- First gear of the drive that turns a palletizing robot on its base.
- Fits a servo motor's 35 mm shaft with a 10 × 8 × 50 key, sunk 5 into the shaft. The shaft's end has an M10 thread.
- Drives a straight-cut gear: 94 teeth, module 2, 20°, 27 mm wide, its axis 125 mm away.
- Height datum: that gear's lower face. The shaft's shoulder is 60 above it, and the shaft's end 1 above.
- Motor and pinion go in together through a 114 mm opening.
- 35 N·m continuous, 88 peak, reversing, up to about 2,000 rpm, in grease.
- 150 a year.

The 125 mm centre distance fixes the teeth: 125 × 2 / 2 − 94 = 31. The pitch diameter is 62, and the peak torque presses the teeth with 88 / 0.031 = 2,840 N.

Bending is mild: 2,840 / (27 × 2 × 0.36) = 146 MPa. Contact pressure comes to about 710 MPa, near the limit for tempered steel in steady use. So I take 16MnCr5, hobbed soft and then case-hardened.

The teeth are 30 wide, 3 more than the mating gear, so a pinion that sits a little low loses no contact. Above them a 54 mm hub reaches the shaft's shoulder, for a total length of 60. The hub is smaller than the 57 mm tooth root, so the hob runs out freely.

The keyway is broached right through, under a tooth, where at least 7 mm of metal remains below the root. The bore is ground after hardening. The tips measure 66 and pass the opening easily.

CAD program (CadQuery, mm):

```python
"""Pinion."""

import math
import cadquery as cq

EDGE = 0.5
SHAFT = 35
KEY_WIDE, KEY_HIGH, KEY_SUNK = 10, 8, 5  # DIN 6885
SHAFT_COLLAR = 5
KEY_ROOM = 0.3
MODULE = 2
PINION_TEETH = 31
BACKLASH = 0.12
GEAR_LOW = 310
PINION_FACE = 30
PINION_HUB = 54
MOTOR_1_SEAT = 375
PINION_LONG = MOTOR_1_SEAT - SHAFT_COLLAR - GEAR_LOW


def polar(radius, angle):
    return radius * math.cos(math.radians(angle)), radius * math.sin(math.radians(angle))


pitch = MODULE * PINION_TEETH / 2
base, root, tip = pitch * math.cos(math.radians(20)), pitch - 1.25 * MODULE, pitch + MODULE + 0.3


def gap(radius):
    """Half the angle of a tooth space at a radius."""
    roll = math.acos(min(base / radius, 1))
    return math.degrees((math.pi * MODULE / 2 + BACKLASH) / (2 * pitch) - math.tan(math.radians(20)) + math.radians(20) + math.tan(roll) - roll)


# blank, with the edges that stand out chamfered
outer, hub, bore = pitch + MODULE, PINION_HUB / 2, SHAFT / 2
blank = (
    cq.Workplane("XZ")
    .polyline([
        (bore + EDGE, 0),
        (outer - EDGE, 0),
        (outer, EDGE),
        (outer, PINION_FACE - EDGE),
        (outer - EDGE, PINION_FACE),
        (hub, PINION_FACE),
        (hub, PINION_LONG - EDGE),
        (hub - EDGE, PINION_LONG),
        (bore + EDGE, PINION_LONG),
        (bore, PINION_LONG - EDGE),
        (bore, EDGE),
    ])
    .close()
    .revolve(360, (0, 0, 0), (0, 1, 0))
)

# keyway
keyway_top = bore - KEY_SUNK + KEY_HIGH + KEY_ROOM
keyway = cq.Workplane("XY", origin=(0, 0, -1)).box(keyway_top, KEY_WIDE, PINION_LONG + 2, centered=(False, True, False))
pinion = blank.cut(keyway)

# tooth spaces
radii = [root + (tip - root) * k / 6 for k in range(7)]
left, right = [[polar(radius, side * gap(radius)) for radius in radii] for side in (1, -1)]
cutter = (
    cq.Workplane("XY", origin=(0, 0, -1))
    .moveTo(*left[0])
    .spline(left[1:], includeCurrent=True)
    .lineTo(*right[-1])
    .spline(right[-2::-1], includeCurrent=True)
    .close()
    .extrude(PINION_FACE + 2)
)
for k in range(PINION_TEETH):
    pinion = pinion.cut(cutter.rotate((0, 0, 0), (0, 0, 1), 360 * (k + 0.5) / PINION_TEETH))

result = pinion
```
